Needed at twelve a year, this part turns endlessly in an underwater arm's wrist, carries the jaw, and houses the 22 mm piston that closes it. Measure from the rear of its 36 mm housing bore. The motor's tang, 6.9 mm thick and 14 mm wide, reaches to 6.5 mm. Oil arrives through the housing at 12.5 and 39 mm, at up to 140 bar, and must reach the piston's two sides. Two 1 mm thrust washers leave 4.1 mm between them from 54 mm on, in a 42 mm recess; beyond, a collar guides on 36 mm from 59.1 to 66 mm. The jaw bolts on at 100 mm with four M4 screws at (±12.7, ±7). A gland enters from there to 41 mm, stepping from 22 to 23 mm diameter. The motor gives 15 N m, and 98 N hangs at 193 mm. Sea water surrounds it, and the jaw carries a zinc anode.

Making the spindle its own oil union and jaw cylinder saves hoses and length. It is turned from 316 bar, which gives the piston's seal a hard, smooth bore. In still sea water 316 pits under seals and guide rings, so it needs the jaw's zinc anode, in metal contact through the four screws. The jaw's anodising insulates, so it must be removed under their heads.

Three seal grooves at 5, 26 and 45.5 mm enclose two oil grooves, and a 2.5 mm hole leads from each to the piston's bore. The piston's O-ring is pushed past the hole at 39 mm as it goes in from the front. Unsqueezed, it stands 0.4 mm beyond the bore's radius, and in a plain bore the hole's sharp inner edge could cut it. So the hole opens into a ring turned 0.6 mm deep, which keeps that edge 0.2 mm clear of the O-ring, and 18° flanks lead the O-ring back into the bore. The ring reaches from 35.7 to 42.3 mm, while in use the O-ring goes no further forward than 34.1 mm. Between this ring and the oil groove the wall is 4.8 mm. At a seal groove the wall is 4.55 mm, and 140 bar stresses it to 14 × (15.55² + 11²) / (15.55² − 11²) = 42 MPa.

Guide rings at 19.5 and 62.5 mm, one in housing and one in collar, carry the load with about 300 and 400 N. The body is 0.1 mm smaller in radius than the bore, so metal never touches. A 4 mm flange runs between the washers.

The tang's slot ends 3.5 mm short of the piston's bore. The M4 threads at the front leave only 1.0 mm of wall inside and 1.4 mm outside, where no oil presses on the wall. But these threads hold the gland: when 140 bar drives the piston against it, they take 14 × π × 11² = 5.3 kN, or 1.3 kN a screw. The 98 N, hanging 93 mm ahead of the joint, adds about 98 × 93 / (4 × 7) = 330 N to the most loaded ones. Over an M4's 8.8 mm² that makes about 190 MPa. The softest A4 screws yield at 210 MPa, which is too near, so these must be A4-70, which yield at 450 MPa.

CAD program (build123d, mm):

```python
"""Wrist spindle. Rotary union, jaw cylinder and neck in one; it runs on a guide ring in the housing and another in the collar."""

import math
from build123d import *

X = Vector(1, 0, 0)
Z = Vector(0, 0, 1)
SIDES = (-1, 1)  # signs of the mirrored screw places
PITCH = {3: 0.5, 4: 0.7, 5: 0.8, 6: 1, 8: 1.25, 10: 1.5, 12: 1.5, 16: 1.5, 20: 1.5, 28: 1.5}
BLOCK_L = 50
SPINDLE_D = 36
PILOT_H = 3
SPINDLE_FLANGE = 4
THRUST_T = 1
OIL_WAYS = ((-21, 12), (-7, 12.5), (7, 39), (21, 12))  # motor, jaw opens, jaw shuts, motor: height, distance along
UNION_SEALS = (5, 26, 45.5)
JAW_BORE = 22
JAW_GLAND_Z = 41
WRIST_GUIDES, JAW_STEP, JAW_CONE = (19.5, 62.5), 10, 2
HEAD_Z = 100
HEAD_SCREWS = [(a * 12.7, b * 7) for a in SIDES for b in SIDES]
GROOVE_DEPTH = 1.6
GUIDE_W, GUIDE_T, GUIDE_GAP = 3.8, 1.55, 0.1  # ISO 10766 guide rings, and how far they keep metal from metal
SEAL_W, SEAL_T = 2.2, 2.45  # ISO 7425 grooves of the sliding and turning seals


def lifted(points, z):
    return [(x, y, z) for x, y in points]


def rect(x0, y0, x1, y1, r=0):
    return [(x0, y0, r), (x1, y0, r), (x1, y1, r), (x0, y1, r)]


def centred(length, width, r=0):
    return rect(-length / 2, -width / 2, length / 2, width / 2, r)


def outline(corners):
    """A sketch face through corners (x, y, size); a positive size rounds the corner, a negative one chamfers it."""
    points, spans, edges = [Vector(c[0], c[1]) for c in corners], [], []
    for k, (corner, p) in enumerate(zip(corners, points)):
        size = corner[2] if len(corner) > 2 else 0
        back, on = (points[k - 1] - p).normalized(), (points[(k + 1) % len(points)] - p).normalized()
        half = math.acos(max(-1, min(1, back.dot(on)))) / 2
        leg = size / math.tan(half) if size > 0 else -size
        crown = p + (back + on).normalized() * (size / math.sin(half) - size) if size > 0 else None
        spans.append((p + back * leg, crown, p + on * leg))
    for k, (start, crown, end) in enumerate(spans):
        edges.append(Edge.make_line(spans[k - 1][2], start))
        if start != end:
            edges.append(Edge.make_line(start, end) if crown is None else Edge.make_three_point_arc(start, crown, end))
    return Face(Wire(edges))


def pad(corners, z0, z1, plane=Plane.XY, mode=Mode.ADD):
    """Extrudes an outline from z0 to z1 along the plane's normal."""
    extrude(plane.offset(z0) * outline(corners), z1 - z0, dir=plane.z_dir, mode=mode)


def pocket(corners, z0, z1, plane=Plane.XY):
    pad(corners, z0, z1, plane, Mode.SUBTRACT)


def spin(corners, mode=Mode.ADD):
    """Revolves an outline of (radius, z) about z."""
    revolve(Plane.XZ * outline(corners), Axis.Z, mode=mode)


def groove(r0, r1, z, width):
    spin(rect(r0, z - width / 2, r1, z + width / 2), Mode.SUBTRACT)


def relief(r, z, width, depth):
    """A shallow ring in a bore, with 18 degree flanks: a seal that is pushed past doesn't touch the cross hole in it."""
    flank = width / 2 + 3 * depth
    spin([(r, z - flank), (r + depth, z - width / 2), (r + depth, z + width / 2), (r, z + flank), (r - 1, z)], Mode.SUBTRACT)


def boss(points, way, d, length, mode=Mode.ADD):
    with Locations(*[Plane(p, z_dir=way) for p in points]):
        Cylinder(d / 2, length, align=(Align.CENTER, Align.CENTER, Align.MIN), mode=mode)


def bore(points, way, d, depth):
    """Through holes, or blind ones with a flat floor."""
    boss(points, way, d, depth, Mode.SUBTRACT)


def drill(points, way, d, depth):
    """Blind holes that end in a drill's point."""
    bore(points, way, d, depth)
    with Locations(*[Plane(Vector(p) + way * depth, z_dir=way) for p in points]):
        Cone(d / 2, 0, 0.3 * d, align=(Align.CENTER, Align.CENTER, Align.MIN), mode=Mode.SUBTRACT)


def tap(points, way, m, depth):
    drill(points, way, round(m - PITCH[m] + 0.01, 1), depth + 2 * PITCH[m])
    bore(points, way, m, depth)


land, flange, step = SPINDLE_D / 2 - GUIDE_GAP, BLOCK_L + PILOT_H + THRUST_T, JAW_GLAND_Z + JAW_STEP
with BuildPart() as spindle:
    spin([(0, 1), (land, 1, -1), (land, flange), (20.5, flange), (20.5, flange + SPINDLE_FLANGE), (land, flange + SPINDLE_FLANGE), (land, HEAD_Z, -0.5),
          (JAW_BORE / 2 + 0.5, HEAD_Z, -0.3), (JAW_BORE / 2 + 0.5, step + JAW_CONE), (JAW_BORE / 2, step), (JAW_BORE / 2, 10.5), (0, 10.5)])
    for z in UNION_SEALS:
        groove(SPINDLE_D / 2 - SEAL_T, SPINDLE_D, z, SEAL_W)
    for z in WRIST_GUIDES:
        groove(SPINDLE_D / 2 - GUIDE_T, SPINDLE_D, z, GUIDE_W + 0.2)
    for _, z in OIL_WAYS[1:3]:
        groove(SPINDLE_D / 2 - GROOVE_DEPTH, SPINDLE_D, z, 4)
        bore([(SPINDLE_D / 2, 0, z)], -X, 2.5, 9)
    relief(JAW_BORE / 2, OIL_WAYS[2][1], 3, 0.6)  # the piston's O-ring is pushed past this hole
    pocket(centred(22, 7, 3.2), 1, 7)  # takes the motor's tang
    tap(lifted(HEAD_SCREWS, HEAD_Z), -Z, 4, 12.5)

result = spindle.part
```
